- Joins a flexible vacuum hose to the tail of a plastic wand handle, and leads static charge from handle to hose.
- Datum: the handle's tail face.
- Handle port: M8 x 1, tapped 20.5 mm deep and drilled on to 24 mm. Its first 2.2 mm is opened to 8.3 mm for a 6.5 x 1 O-ring.
- Hose: 3.18 mm bore, 4.76 mm outside, polyurethane, pushed on by hand.
- A soft grip slides over the joint afterwards. Its bore is 11.4 mm up to 3 mm behind the datum, where its inner step must find a stop. Behind that it is 9 mm, narrowing to 8.5 mm, for 15 mm.
- Air passage of 1.5 mm or more, at up to 80 kPa below the room.
- A 10 N tug on the hose.
- Cleanroom; 3,000 a year.

It has to conduct, hold a thread and stay clean, so I turn it from hexagon bar in 303 stainless steel, tumble off the burrs and passivate it.

The hexagon is 10 mm across flats and 3 mm high, with its corners turned to 11 mm. That lets it pass into the grip's 11.4 mm bore and puts its rear face exactly where the grip's step stops. The M8 thread is 18.5 mm long with its relief, which holds the O-ring inside the port.

For the hose there is an 11 mm stem of 3.3 mm with three ridges of 3.8 mm, which stretch the bore by about a fifth. Whether they hold 10 N is to be tested. A 1.8 mm bore keeps the air passage open and leaves 0.75 mm of wall in the stem. Through the threaded end the bore widens to 4 mm.

CAD program (CadQuery, mm):

```python
"""Hose barb."""

from math import cos, radians, tan
import cadquery as cq

PORT_D = 1.8
TAIL_THREAD = 8
TAIL_PITCH = 1
TAIL_RELIEF_D = 6.7
TAIL_GLAND_L = 2.2
HEX_AF, HEX_ROUND_D, BARB_HEX_H, BARB_THREAD_L, BARB_THROAT_D, DRILL_POINT = 10, 11, 3, 18.5, 4, 140
BARB_D, RIDGE_D, BARB_TIP_D, RIDGES, RIDGE_PITCH, BARB_L = 3.3, 3.8, 2.9, 3, 2.8, 11


def lean(length, angle):
    return length * tan(radians(angle))


def half_profile(steps, plane="XZ"):
    """The outline between an axis and a list of (diameter, place along the axis), to be revolved."""
    points = [(0, steps[0][1]), *[(d / 2, at) for d, at in steps], (0, steps[-1][1])]
    return cq.Workplane(plane).polyline(points).close()


def barb_steps(root):
    """The ridged hose stem, from its tip down to z = root."""
    tip, flank = root + BARB_L, (RIDGE_D - BARB_D) / 2
    steps = [(BARB_TIP_D, tip)]
    for ridge in range(1, RIDGES + 1):
        z = tip - ridge * RIDGE_PITCH
        steps += [(RIDGE_D, z + 2 * flank), (RIDGE_D, z + flank), (BARB_D, z)]
    return steps + [(BARB_D, root)]


def hexagon(height):
    """The spanner flats of a fitting, with their corners turned off."""
    rounded = cq.Workplane("XY").circle(HEX_ROUND_D / 2).extrude(height)
    return cq.Workplane("XY").polygon(6, HEX_AF / cos(radians(30))).extrude(height).intersect(rounded)


def thread_steps(d, pitch, length, relief_d, relief_l):
    """A male thread with its chamfer and relief, from its end down to the shoulder at 0."""
    return [(d - 1.4 * pitch, length), (d, length - 0.7 * pitch), (d, relief_l), (relief_d, relief_l), (relief_d, 0)]


BARB_THREAD = thread_steps(TAIL_THREAD, TAIL_PITCH, BARB_THREAD_L, TAIL_RELIEF_D, TAIL_GLAND_L)

stem = half_profile(barb_steps(BARB_HEX_H)).revolve(360, (0, 0), (0, 1))
thread = half_profile([(d, -z) for d, z in BARB_THREAD]).revolve(360, (0, 0), (0, 1))
throat_steps = [(BARB_THROAT_D, -BARB_THREAD_L), (BARB_THROAT_D, 0), (PORT_D, lean((BARB_THROAT_D - PORT_D) / 2, 90 - DRILL_POINT / 2))]
throat = half_profile(throat_steps).revolve(360, (0, 0), (0, 1))

barb = (
    hexagon(BARB_HEX_H)
    .union(stem)
    .union(thread)
    .faces(">Z")
    .workplane(origin=(0, 0, 0))
    .hole(PORT_D)
    .cut(throat)
)

result = barb
```
